- Thumb-operated lock on a swinging fuse carrier: up is locked, down is free.
- Datum with the carrier shut: (depth from the housing's back, height from its foot); x from the middle.
- Carrier: a side slot from height 49.95 to 57.45, open to the right. The front wall is 1.5 thick, its front at depth 64 from x = 5 outward and from height 42.27 to 63; the face round it is at 65.5. Behind the wall are two 45° notches, 0.7 deep, at heights 43.2 and 46.2. A shoulder faces forward at depth 51.5. The slot's back, at depth 60.35, is a springy tongue from x = 6.6 to 8.2, with a hollow on either side.
- Housing: a ledge with its rear at depth 57, its front at depth 60.3 and its underside at height 59.5, from x = 8.5 outward; side wall at x = 11.
- A window in the same slot ends at x = 4.95 and must not slide out.
- Locked load: 140 N forward from the shoulder.
- It must stay in either position. 150,000 a year.

The notches lie 3 mm apart, so that is the stroke. The stem is 4.4 mm high in the 7.5 mm slot, whose ends stop it with 0.1 mm to spare.

The bolt fills the space between the carrier's shoulder and the housing's ledge, with 0.15 and 0.3 mm of play. It is therefore mainly squeezed when someone pulls, not bent. Raised, it overlaps the ledge by 2.5 mm in height, 2.1 mm of it flat below the rounded edge, and by about 2.15 mm in width: 140/4.5 = 31 MPa, which unfilled PA6 carries. Lowered, its top is 0.5 mm below the ledge.

Thumb pad, stem, bolt and click leaf are one moulding. The leaf tapers toward its tip and snaps into the 45° notches, so a firm push releases it either way. The pad's upper end has a lip for the thumb.

The left side lies at x = 5.2 and traps the window. A small barb at the back of the stem keeps the slider from coming out sideways.

The part in build123d (millimetres):

```python
"""Lock slider."""

from build123d import *

SIDE = Plane((0, 0, 0), x_dir=(0, -1, 0), z_dir=(-1, 0, 0))
PLAN = Plane((0, 0, 0), x_dir=(0, -1, 0), z_dir=(0, 0, 1))
DRAFT = 0.55
PLAY = 0.2
RIB = 1.5
FACE_HALF = 10.75
FACE = 65.5
WINDOW_Z = 53.7
WINDOW_FLANGE = 7.2
LOCK_LEFT, LOCK_LOW, LOCK_BED = 5, 42.3, 64
LOCK_TRAVEL, LOCK_HOOK, LOCK_CLICK, LOCK_NOTCH, LOCK_HEEL, STUD = 3, 8.4, 43.2, 0.7, 51.5, (57, 59.5, 60.3, 64)
SLOT_BACK, SLOT_LOW, SLOT_HIGH = 60.5, WINDOW_Z - WINDOW_FLANGE / 2, WINDOW_Z + WINDOW_FLANGE / 2


def shape(*points):
    """A polygon with its corners rounded."""
    with BuildSketch() as s:
        Polygon(*[p[:2] for p in points], align=None)
        for p in points:
            if len(p) == 3:
                fillet(s.vertices().sort_by_distance((*p[:2], 0))[0], p[2])
    return s.sketch


def prism(sketch, plane, start, end, true_at=None):
    """An extrusion; with true_at it has its size there and is drafted, narrowing toward its end."""
    way = plane.z_dir * (end - start)
    solid = Solid.extrude(plane.offset(start) * sketch.face(), way)
    if true_at is None:
        return solid
    walls = [f for f in solid.faces() if abs(f.normal_at().dot(plane.z_dir)) < 0.5]
    return solid.draft(walls, Plane(plane.offset(true_at).origin, z_dir=way), DRAFT)


def across(profile, x0, x1, true_at=None):
    """A side profile extruded from x0 to x1."""
    return prism(profile, SIDE, -x0, -x1, None if true_at is None else -true_at)


left, back, leaf = LOCK_LEFT + PLAY, SLOT_BACK + 0.1, SLOT_BACK + 1.3
low, high, nose, top = SLOT_LOW - 0.1, SLOT_HIGH - LOCK_TRAVEL + 0.1, STUD[0] - 0.3, STUD[1] - 0.5
thumb = shape((LOCK_BED, LOCK_LOW), (FACE + 0.3, LOCK_LOW), (FACE + 0.3, 56.3, 4), (67.3, 58.4), (67.3, 59), (LOCK_BED, 59), (LOCK_BED, high),
              (back, high), (back, low), (LOCK_BED, low))
# A bolt that rises between the housing's ledge and the carrier's shoulder; a guide and a tapered click leaf behind the carrier's front wall
heel, guide = LOCK_HEEL + 0.15, LOCK_BED - RIB - PLAY
hook = shape((back, LOCK_CLICK - 0.9), (guide, LOCK_CLICK - 0.9), (LOCK_BED - RIB + LOCK_NOTCH, LOCK_CLICK, 0.3), (leaf, LOCK_CLICK + 1.4), (guide, low),
             (guide, top), (guide - RIB, top), (guide - RIB, top - LOCK_TRAVEL), (nose, top - LOCK_TRAVEL), (nose, top, 0.4), (nose - 1.5, top), (heel, top - 1.2),
             (heel, low + 2, 2), (back, low + 2))
with BuildPart() as p:
    add([across(thumb, LOCK_HOOK, x, LOCK_HOOK) for x in (left, FACE_HALF - 0.1)])
    add(across(hook, LOCK_HOOK, FACE_HALF - 0.1, LOCK_HOOK))
    with BuildSketch(PLAN.offset(low + 0.2)):  # barb that catches on the tongue at the slot's back
        add(shape((back + 0.1, left), (back - 0.8, 6.2), (back - 0.8, 6.5), (back + 0.1, 6.5)))
    extrude(amount=1)

result = p.part
```
